A finger on the roof of a toy quadcopter has to work a small switch on the circuit board below, which needs 1.6 N and moves 0.25 mm. With the top of the switch's plunger as datum, the roof has a 9.6 mm opening straight above, its inner face round that is 10.85 mm up, and its outer surface is 12.3 mm up and dips 3.3° toward the nose. Two 1.25 mm studs hang from the roof 6.9 mm ahead of and behind the plunger, and get 2.3 mm heads, whose upper faces are 8.95 mm up, once the button is on them; 300,000 buttons are needed a year.

The button must reach a plunger far below the roof, and must never hold it down by accident. I mould it in ABS as one piece.

The visible disc is 9.2 mm across, 0.2 mm clear of the opening all round, and its top is cut at 3.3° to lie flush. Under it a flange of 11 mm keeps it from coming out. Two ears with 1.6 mm holes slide on the studs, so the button can't turn and its slanted top stays in line.

Between the roof's inner face and the heads there is 1.9 mm. The flange takes 1.1 mm of that. This leaves 0.35 mm above it, so tolerances can't press the switch, and 0.45 mm below for the 0.25 mm stroke.

A cross-shaped stem, 2.8 mm wide with blades 0.5 mm thick at the foot, reaches the plunger. It is stiff without a solid core. The visible top sets the blades' thickness: it is only 1.2 mm thick, and about 60% of that, 0.7 mm, is the most they should be where they meet it. With their draft they are just that; blades of 0.9 mm at the foot would be 1.1 mm there, and leave a sink mark. The switch's 1.6 N presses the thin foot on its 2 mm plunger with only 0.9 MPa. The disc is hollowed from below, and a power sign is sunk 0.2 mm into its top.

The part in build123d (millimetres):

```python
"""Power button."""

import math
from functools import cache
from build123d import *

CUT = Mode.SUBTRACT
FAR = 150                             # reach of cutting tools
DRAFT = 1.0
BOARD_T = 0.8
BOARD_Z = 43.7
BUTTON_D = 9.2
BUTTON_TOP = 58.3
BUTTON_SEAT = 56.5
BUTTON_FLANGE_D = 11
BUTTON_FLANGE_T = 1.1
BUTTON_EAR = 6.9
BUTTON_EAR_W = 3.6
BUTTON_EYE_D = 1.6


def tan(degrees):
    return math.tan(math.radians(degrees))


def rect(x0, x1, y0, y1):
    (x0, x1), (y0, y1) = sorted((x0, x1)), sorted((y0, y1))
    return [(x0, y0), (x1, y0), (x1, y1), (x0, y1)]


def inset(points, by):
    """An anticlockwise outline with each side moved inward."""
    out = []
    for a, b, c in zip([points[-1], *points], points, [*points[1:], points[0]]):
        u, v = (Vector(b) - Vector(a)).normalized(), (Vector(c) - Vector(b)).normalized()
        p = Vector(b) + Vector(-u.Y - v.Y, u.X + v.X) * (by / (1 + u.dot(v)))
        out.append((p.X, p.Y))
    return out


def outline(points, level, r=0):
    """The closed wire through points, at a height or on a sloping plane, with corners of radius r."""
    def lift(p):
        if not isinstance(level, Plane):
            return Vector(p.X, p.Y, level)
        o, n = level.origin, level.z_dir
        return Vector(p.X, p.Y, o.Z - (n.X * (p.X - o.X) + n.Y * (p.Y - o.Y)) / n.Z)
    corners = []
    for a, b, c in zip([points[-1], *points], points, [*points[1:], points[0]]):
        u, v = (Vector(a) - Vector(b)).normalized(), (Vector(c) - Vector(b)).normalized()
        half = math.radians(u.get_angle(v)) / 2
        run, rise = r / math.tan(half), r / math.sin(half) - r
        corners.append([lift(Vector(b) + step) for step in (u * run, (u + v).normalized() * rise, v * run)])
    edges = []
    for this, following in zip(corners, [*corners[1:], corners[0]]):
        if r:
            edges.append(Edge.make_three_point_arc(*this))
        edges.append(Edge.make_line(this[2], following[0]))
    return Wire(edges)


def stack(*levels, at=Plane.XY):
    """The ruled solid through levels of (outline, height, corner radius)."""
    return Solid.make_loft([at * outline(*level) for level in levels], ruled=True)


def tapered(points, z0, z1, angle=DRAFT, r=0, at=Plane.XY):
    """An outline at z0 that narrows by its draft toward z1."""
    return stack((points, z0, r), (inset(points, abs(z1 - z0) * tan(angle)), z1, r), at=at)


def rib(points, root, tip, angle=DRAFT / 2 + 0.1, at=Plane.XY):
    """A rib, or the steel of a pocket, whose outline is given at its tip."""
    return tapered(points, tip, root, -angle, at=at)


def post(x, y, root, tip, d, angle=0.8 * DRAFT, at=Plane.XY):
    """A boss, or the pin of a hole, whose diameter is given at its tip."""
    way = at.z_dir * math.copysign(1, root - tip)
    base = Plane(at.from_local_coords((x, y, tip)), x_dir=at.x_dir, z_dir=way)
    length = abs(root - tip)
    return Solid.make_cone(d / 2, d / 2 + length * tan(angle), length, base) if angle else Solid.make_cylinder(d / 2, length, base)


def block(x0, x1, y0, y1, z0, z1, at=Plane.XY):
    return Solid.extrude(Face(at * outline(rect(x0, x1, y0, y1), z0)), at.z_dir * (z1 - z0))


def above(plane, height=0):
    return block(-FAR, FAR, -FAR, FAR, height, height + FAR, plane)


@cache
def make_power_button():
    """Its origin is the middle of its flange's upper face. It hangs in the upper shell, and its stem stands on the switch."""
    foot = BOARD_Z + BOARD_T + 1.5 - BUTTON_SEAT
    top = Plane((0, 0, BUTTON_TOP - BUTTON_SEAT), x_dir=(1, 0, 0), z_dir=(0, -tan(3.3), 1))
    with BuildPart() as button:
        with BuildSketch():
            Circle(BUTTON_FLANGE_D / 2)
            SlotCenterToCenter(2 * BUTTON_EAR, BUTTON_EAR_W, rotation=90)
            with GridLocations(1, 2 * BUTTON_EAR, 1, 2):
                Circle(BUTTON_EYE_D / 2, mode=CUT)
        extrude(amount=-BUTTON_FLANGE_T)
        with BuildSketch():
            Circle(BUTTON_D / 2)
        extrude(amount=3, taper=1.5)
        add(above(top), mode=CUT)
        # Cored from below, and with a cross stem down to the switch, whose blades are thin so as not to sink the top
        add(post(0, 0, -BUTTON_FLANGE_T - 0.1, 0.6, BUTTON_D - 2.2, 2), mode=CUT)
        add([rib(rect(-1.4, 1.4, -0.25, 0.25), 0.8, foot), rib(rect(-0.25, 0.25, -1.4, 1.4), 0.8, foot)])
        with BuildSketch(top.offset(-0.2)):
            Circle(3)
            Circle(2.3, mode=CUT)
            with Locations((0, 2.5)):
                Rectangle(2.4, 2, mode=CUT)
                SlotOverall(3, 0.7, rotation=90)
        extrude(amount=1, dir=(0, 0, 1), mode=CUT)
    return button.part


result = make_power_button()
```
